Two ball bearings, 15 x 28 x 7 mm, sit on a fixed 15 mm steel post and carry a turning robot arm. Taking the lower bearing's bottom face as zero, the upper one begins at 31.5 mm. A nut above presses both inner rings down onto a shoulder, with up to 2 kN. We need the piece that keeps the inner rings apart and passes that force on.

The inner rings measure 19.2 mm outside; beyond that are the shields and outer rings, which turn. The turret's bore round the post is 24.5 mm. The turret stands on the lower outer ring; the upper one can slide in it, on a spring washer with a bore of 23 mm. The piece slides over the post from above by hand. It doesn't move in use and stays dry. Quantity: 50 a year.

The gap between the inner rings is 31.5 - 7 = 24.5 mm, and that is the length. A tenth more or less does no harm, as the spring washer under the upper outer ring takes it up. The ends must be parallel within 0.02 mm, though, because the nut clamps through them and a skewed end would tilt the rings.

A plain tube does the job, turned from 6061 bar. Its bore of 15.1 mm slips over the post with 0.05 mm a side. Outside it is 18 mm, so it bears on the inner rings alone and stays 0.6 mm inside their edge, clear of the turning shields.

Chamfers of 0.25 mm at all four edges keep burrs off the rings. They leave an end face from 15.6 to 17.5 mm, or 49 mm². Two kilonewtons press there with 40 MPa, well within the alloy's strength, so steel would only add weight.

The model, in CadQuery:

```python
"""Post spacer. Its lower end lies on z = 0, which is 7 mm above the lower bearing's bottom face."""

import cadquery as cq

TUBE_EDGE = 0.25  # chamfers of turned pieces
BEARINGS = {"6902": (15, 28, 7, 19.2), "6000": (10, 26, 8, 15.1), "6800": (10, 19, 5, 12.9), "688": (8, 16, 5, 10.6), "626": (6, 19, 6, 10.2)}  # bore, outside, width, over the inner ring
BASE_BEARING_Z = (59.5, 91)  # bottom faces of the two bearings, above the floor under the robot
POST_SPACER = (18, 15.1, BASE_BEARING_Z[1] - BASE_BEARING_Z[0] - BEARINGS["6902"][2])  # outside, bore, length


def tube(d, bore, length, edge=TUBE_EDGE):
    """Along z from 0, with chamfered ends."""
    return (
        cq.Workplane("XY")
        .circle(d / 2)
        .circle(bore / 2)
        .extrude(length)
        .edges("%CIRCLE")
        .chamfer(edge)
    )


result = tube(*POST_SPACER)
```
